Eight fixed track wheels on a search robot each need an overhung axle, so eight are wanted for the one robot built a year. Measure from the outer face of the 5 mm side plate. The plate has a 10.2 mm hole, and behind it a cross rod is tapped M10, 18 mm deep. The wheel's two 6001 bearings (12 mm bore, inner ring 17.1 mm outside) fill the space from 22 to 38 mm. The wheel has a 24 mm opening in front of them that may begin as near as 13 mm. A 15 mm washer under an M5 screw holds the bearings on. The worst load is 1.3 kN square to the axle at 30 mm, at the nose in hard reverse. Students fit and remove it with hand tools, in dust.

The load tips the axle with 1.3 kN × 30 mm = 39 N m, too much for a bare M10 stud. A 22 mm collar therefore bears on the plate and pulls it against the rod. The collar's seat stays closed at about 12 kN of clamp, which some 24 N m of tightening gives. Two flats, 19 mm apart, take the spanner.

The collar is 18 mm long and passes into the wheel's 24 mm opening with 1 mm to spare all round. A 16 mm step then touches only the bearing's inner ring. The 12 mm journal ends at 37.8 mm, 0.2 mm short of the bearings, so the washer clamps them and not the axle. At the journal's root the stress is 1,300 × 8 / 170 = 61 MPa.

C45 steel turned from bar suits this, blackened against rust.

The model, in OpenSCAD:

```openscad
/* Stub axle. */

$fn = 96;

eps = 0.01;

PITCH = 0.8;    // ISO metric coarse, M5
LEAD_IN = 0.4;  // chamfer on turned edges

AXLE_SHANK = 20;
AXLE_COLLAR = 18;
AXLE_FLATS = 19;
AXLE_SHOULDER = AXLE_COLLAR + 4;
AXLE_END = AXLE_SHOULDER + 15.8;

SHANK_R = 10 / 2;
COLLAR_R = 22 / 2;
SHOULDER_R = 16 / 2;
JOURNAL_R = 12 / 2;

// Half the section of the turned piece, as (r, z).
AXLE_OUTSIDE = [
    [0, -AXLE_SHANK],
    [SHANK_R - LEAD_IN, -AXLE_SHANK],
    [SHANK_R, -AXLE_SHANK + LEAD_IN],
    [SHANK_R, 0],
    [COLLAR_R - LEAD_IN, 0],
    [COLLAR_R, LEAD_IN],
    [COLLAR_R, AXLE_COLLAR - LEAD_IN],
    [COLLAR_R - LEAD_IN, AXLE_COLLAR],
    [SHOULDER_R, AXLE_COLLAR],
    [SHOULDER_R, AXLE_SHOULDER - LEAD_IN],
    [SHOULDER_R - LEAD_IN, AXLE_SHOULDER],
    [JOURNAL_R, AXLE_SHOULDER],
    [JOURNAL_R, AXLE_END - LEAD_IN],
    [JOURNAL_R - LEAD_IN, AXLE_END],
    [0, AXLE_END]
];

// A hole going down from z = 0.
module drilled(d, deep) {
    translate([0, 0, -deep])
        cylinder(d = d, h = deep + eps);
}

// Blind thread, drilled three pitches deeper.
module tapped(m, pitch, deep) {
    drilled(m, deep);
    drilled(m - pitch, deep + 3 * pitch);
}

module axle() {
    difference() {
        rotate_extrude()
            polygon(AXLE_OUTSIDE);

        // spanner flats
        for (side = [1, -1])
            translate([side * (AXLE_FLATS / 2 + 5), 0, AXLE_COLLAR / 2])
                cube([10, 30, AXLE_COLLAR + 2 * eps], center = true);

        translate([0, 0, AXLE_END])
            tapped(5, PITCH, 12);
    }
}

axle();
```
